At the head of a forklift's middle mast stage, two hydraulic rams push up and two chain sheaves turn. We need the cross-piece that ties the stage's two sides there and holds the rear ends of both sheave pins.

With the mast down, z from the floor and y from its centre: rams at y = ±255, pushing on saddles whose undersides are at z = 2,700. The sheaves turn on 25 mm pins at y = ±255, z = 2,785, each carrying 19.5 kN midway between your part and a front cheek; the pins must not turn. Nothing may rise above 2,850.

A hose pulley of 182 mm diameter, 21 wide, turns in the same plane as your part about y = 114, z = 2,706, and its hose must not jump out. The outer mast leaves y = ±320 free. 40 a year.

Ram and sheave sit one above the other, so the part can take their forces locally and needs only a slim beam between. It is one plate of 25 mm S355, laser-cut, with an ear at each end.

Each ear reaches down to z = 2,700, where the saddle is welded on. The ear's half of the ram's push goes straight up through it to the pin; the front cheek takes the other half. Half of each sheave's load, 9.8 kN, lands in the 25 mm hole: 9,800 / (25 x 25) = 16 MPa.

The beam is 50 mm deep, from 2,800 to the permitted top. Its underside passes 3 mm above the hose pulley's rim and so keeps the hose in its groove. The ears' sloping inner edges stay 16 mm clear of that pulley.

From each end face, at y = ±303, an M8 hole runs 35.5 mm in to the pin for a set screw. It can be reached from the side.

The model, in build123d:

```python
"""Mast bridge. The middle mast's top tie, and the rear cheek of both sheaves."""

from build123d import *

PIN_D = 25
MAST_TOP = 2850
RAM_Y = 255
BRIDGE_X = 1268
BRIDGE_T = 25
BRIDGE_Z = 2800
SADDLE_Z = 2700
MAIN_SHEAVE_Z = 2785
X = Vector(1, 0, 0)
Y = Vector(0, 1, 0)
SIDES, CUT = (-1, 1), Mode.SUBTRACT


def front(x):
    return Plane.YZ.offset(x)


def outline(plane, corners):
    """A polygon of (u, v) or (u, v, corner radius)."""
    with BuildSketch(plane) as sketch:
        Polygon(*[c[:2] for c in corners], align=None)
        for u, v, radius in (c for c in corners if len(c) > 2):
            fillet(sketch.vertices().sort_by_distance((u, v, 0))[0], radius)
    return sketch.sketch


def slab(plane, corners, thickness, mode=Mode.ADD):
    extrude(outline(plane, corners), amount=thickness, dir=Y if plane.z_dir == -Y else plane.z_dir, mode=mode)


def mirrored(corners, index=1):
    """A half outline and its mirror image."""
    return corners + [tuple(-v if k == index else v for k, v in enumerate(c)) for c in reversed(corners)]


def rounds(points, along, d, length, mode=Mode.ADD):
    add([Solid.make_cylinder(d / 2, length, Plane(p, z_dir=along)) for p in points], mode=mode)


def holes(points, along, d, depth):
    rounds(points, along, d, depth, CUT)


ear = [(RAM_Y + 48, MAST_TOP), (RAM_Y + 48, MAIN_SHEAVE_Z - 15), (RAM_Y + 27, SADDLE_Z), (RAM_Y - 27, SADDLE_Z), (RAM_Y - 58, BRIDGE_Z, 8)]
with BuildPart() as p:
    slab(front(BRIDGE_X), mirrored(ear, 0), BRIDGE_T)
    holes([(BRIDGE_X, s * RAM_Y, MAIN_SHEAVE_Z) for s in SIDES], X, PIN_D, BRIDGE_T)
    for s in SIDES:
        holes([(BRIDGE_X + BRIDGE_T / 2, s * (RAM_Y + 48), MAIN_SHEAVE_Z)], Y * -s, 8, 48)

result = p.part
```
